The drone's electronics sit on a deck in its nose, and we need the hood over them. It comes off for service, stands sun and hosing, and must let satellite signals through.

Datum: the deck's top, midway between the front pillars.

- Four M4 pillars, 110 mm high, at x ±112, in rows at 0 and 68 mm aft.
- Boards and looped leads reach 85 mm up. Satellite receivers, 50 mm across and 20 mm high, stand at x ±165, 12 mm aft.
- Below is a grey shell whose front face is 129 mm ahead. Its upper edge runs, as x and height, through 84/−4, 106/−24, 147/−21, 175/6 and 232/24, alike on both sides.
- More leads run aft over a crossbeam, within 140 mm of the centre line. They and the frame below them reach 75 mm up. The tank begins 285 mm aft and must not be touched.
- Each front arm has a latch beside the hood. Its knob, 21 mm across, ends at x ±220, 69 mm aft and 31 mm up when it is pulled, and must not be blocked.

We build 1,000 a year.

ASA keeps its colour and strength in sunlight and doesn't block radio, so the satellite receivers can stay underneath. The hood is one injection moulding with a 3 mm wall.

It opens downward in the mould. The sides therefore lean in by 3° or more, and the mould parts along the seam with the grey shell. The hood follows that edge with a gap of 2 mm, measured upright. From the pillars' tops to its lowest edge the hood is 132 mm high. Moulding varies that by about ±0.4 mm, and 40 °C of warming in the sun adds 0.4 mm more than the aluminium pillars grow. With a gap of 0.5 mm the edges could press together by 0.3 mm even before the shell's own growth; 2 mm leaves 1.2 mm for the shell's growth and spread. Flat facets with 22 mm blends make the outside, about 480 mm wide.

A raised spine, 300 mm wide, runs aft over the crossbeam's leads and stops about 25 mm short of the tank.

Four round wells go down from the roof to the pillars. Each has a 3 mm floor with a 4.5 mm hole, so the screw heads sit below the surface and clamp plastic straight onto metal. Four screws free the whole hood.

The part in CadQuery (millimetres):

```python
"""Nose cover. The brief's datum is at (0, -560, 434); the nose points to -y, and z is up."""

from math import cos, degrees, radians, sin, tan
import cadquery as cq

SIDES = (1, -1)
SHELL_WALL = 3
COVER_R = 22
BROW = (1.2, 12)
HOOD = [(0, 3, (0, -690, 430)), (28, 3, (98, -690, 430)), (55, 3, (166, -654, 430)), (90, 3, (248, 0, 480)), (138, 3, (248, -528, 470)), (180, 3, (0, -436, 430)),
        (0, 40, (0, -689, 452)), (28, 38, (130, -673, 438)), (55, 38, (200, -602, 474)), (90, 42, (247, 0, 499)), (90, 63, (197, 0, 548)),
        (0, 82, (0, -450, 575)), (0, -90, (0, 0, 360))]
SPINE = [(90, 3, (150, 0, 510)), (90, 50, (148, 0, 548)), (0, 82, (0, -450, 569)), (0, 3, (0, -540, 430)), (180, 3, (0, -300, 510)), (0, -90, (0, 0, 370))]
SEAM = [(84, 430), (106, 410), (147, 413), (175, 440), (232, 458), (252, 505), (320, 505)]
SPINE_CUT = [(-492, 400), (-462, 512), (-250, 512)]
POSTS = [(i * 112, y) for i in SIDES for y in (-560, -492)]
POST_HIGH = 110
DECK_Z = 434


def both_sides(half):
    """The corners of an outline that is symmetric about x = 0."""
    return [*half, *[(-x, y) for x, y in half[::-1] if x]]


def post(d, z0, z1, draft):
    """Round posts or holes, d across at z0."""
    height = z1 - z0
    cone = cq.Solid.makeCone(d / 2, d / 2 - height * tan(radians(draft)), height)
    return cq.Workplane(obj=cq.Compound.makeCompound([cone.moved(cq.Location((x, y, z0))) for x, y in POSTS]))


def facet(bearing, elevation, point):
    b, e = radians(bearing), radians(elevation)
    return cq.Plane(origin=point, normal=(sin(b) * cos(e), -cos(b) * cos(e), sin(e)))


def kernel(facets, inset):
    """What lies inset behind all facets and their mirror images."""
    solid = cq.Workplane("XY").box(3000, 3000, 3000)
    for bearing, elevation, (x, y, z) in facets:
        for side in SIDES if bearing % 180 else (1,):
            plane = facet(side * bearing, elevation, (side * x, y, z))
            solid = solid.cut(cq.Workplane(plane).workplane(offset=-inset).rect(9000, 9000).extrude(5000))
    return solid


def blended(facets, radius, wall=0):
    """A faceted body with all edges blended; with wall, the room inside it."""
    hollow = kernel(facets, radius).solids().val().shell([], radius - wall)
    outside = max(hollow.Shells(), key=lambda s: s.BoundingBox().DiagonalLength)
    return cq.Workplane(obj=cq.Solid.makeSolid(outside))


def creases(body):
    """The edges at which two faces meet at 35 degrees or more."""
    solid = body.val()

    def sharp(edge):
        middle = edge.positionAt(0.5)
        normals = [face.normalAt(middle) for face in edge.ancestors(solid, "Face")]
        return degrees(normals[0].getAngle(normals[-1])) >= 35

    return body.edges().filter(sharp)


def below_seam(lift=0):
    corners = both_sides([(320, 200), *[(x, z + lift) for x, z in SEAM[::-1]]])
    return cq.Workplane("XZ").workplane(offset=200).polyline(corners).close().extrude(600)


def below_cover():
    spine = (
        cq.Workplane("YZ")
        .polyline([(SPINE_CUT[0][0], 210), *SPINE_CUT, (SPINE_CUT[-1][0], 210)])
        .close()
        .extrude(310, both=True)
    )
    return below_seam(2).union(spine)  # the gap to the grey shell, for moulding spread and growth in the sun


def cover_body(wall=0):
    body = blended(HOOD, COVER_R, wall).union(blended(SPINE, COVER_R, wall))
    return (
        creases(body)
        .filter(lambda edge: edge.positionAt(0.5).z > SPINE_CUT[0][1])
        .fillet(SHELL_WALL + wall)
    )


WELL_Z = DECK_Z + POST_HIGH


def make_nose_cover():
    """A raised rim runs along its seam."""
    posts = cover_body(SHELL_WALL / 2).intersect(post(17, WELL_Z, 600, -2))
    brow = blended(HOOD, COVER_R, -BROW[0]).intersect(below_seam(BROW[1]))
    screw_holes = cq.Workplane("XY", origin=(0, 0, WELL_Z)).pushPoints(POSTS).circle(4.5 / 2).extrude(SHELL_WALL)
    return (
        cover_body()
        .union(brow)
        .cut(cover_body(SHELL_WALL))
        .union(posts)
        .cut(below_cover())
        .cut(post(11.5, WELL_Z + SHELL_WALL, 600, -2))
        .cut(screw_holes)
    )


result = make_nose_cover()
```
